On the tail of a piston pump's shaft, this part takes in oil at an inlet and throws it outward to help the pump fill, 190 L/min at 2,000 rpm. Measured from its rear face, where a circlip holds it, the shaft is 20 mm across up to a shoulder at 22 mm and has a 6 x 6 x 14 mm key. It runs in a 92 mm bore whose front wall lies at 21 mm and has a 50 mm inlet round the shaft; a cover closes the bore 8 mm behind the rear face. Seen from the rear, it turns anticlockwise in mineral oil. 400 are needed a year.

Oil comes in along the shaft and has to leave at the rim, so a disc with open vanes on its front is enough; the chamber's wall closes them. I make the disc 80 mm across and 5 mm thick, with vanes 15.5 mm high, which leaves 0.5 mm to the wall.

The 30 mm hub fills the 22 mm between circlip and shoulder. Between it and the 50 mm inlet, 1,257 mm² remain, so the oil enters at about 2.5 m/s. The vanes start outside the hub and curve backward against the rotation.

The loads are small, so aluminium 6061 will do. For 400 a year I turn the blank and mill the vanes from the solid. Six vanes of 3 mm leave at least 12.7 mm between neighbours and 7.5 mm to the hub, room for the cutter. The keyway is broached through.

The part in CadQuery (millimetres):

```python
"""Impeller."""

import math
import cadquery as cq


def polar(r, angle):
    return r * math.cos(math.radians(angle)), r * math.sin(math.radians(angle))


IMPELLER_D = 80
IMPELLER_BORE = 20
IMPELLER_HUB = (30, 22)
DISC_T = 5
VANES, VANE_T, VANE_H, VANE = 6, 3, 15.5, [polar(24, 0), polar(31, 26), polar(38, 45)]  # curved backward
KEY = (6, 14)
KEYWAY = (3.5, 2.8)

vane_arc = cq.Edge.makeThreePointArc(*[cq.Vector(*p) for p in VANE])
vane_center, vane_r = vane_arc.arcCenter(), vane_arc.radius()


def vane_side(offset):
    """The vane's three points, moved radially off its centre line."""
    k = 1 + offset / vane_r
    return [(vane_center.x + (x - vane_center.x) * k, vane_center.y + (y - vane_center.y) * k) for x, y in VANE]


outer, inner = vane_side(VANE_T / 2), vane_side(-VANE_T / 2)
vane = (
    cq.Workplane("XY")
    .workplane(offset=DISC_T)
    .moveTo(*outer[0])
    .threePointArc(outer[1], outer[2])
    .tangentArcPoint(inner[2], relative=False)
    .threePointArc(inner[1], inner[0])
    .tangentArcPoint(outer[0], relative=False)
    .close()
    .extrude(VANE_H)
)

impeller = (
    cq.Workplane("XY")
    .circle(IMPELLER_D / 2)
    .extrude(DISC_T)
    .union(cq.Workplane("XY").circle(IMPELLER_HUB[0] / 2).extrude(IMPELLER_HUB[1]))
)
for i in range(VANES):
    impeller = impeller.union(vane.rotate((0, 0, 0), (0, 0, 1), i * 360 / VANES))

bore = (
    cq.Workplane("XY")
    .circle(IMPELLER_BORE / 2)
    .extrude(IMPELLER_HUB[1])
    .union(
        cq.Workplane("XY").box(
            IMPELLER_BORE / 2 + KEYWAY[1], KEY[0], IMPELLER_HUB[1], centered=(False, True, False)
        )
    )
)

result = impeller.cut(bore)
```
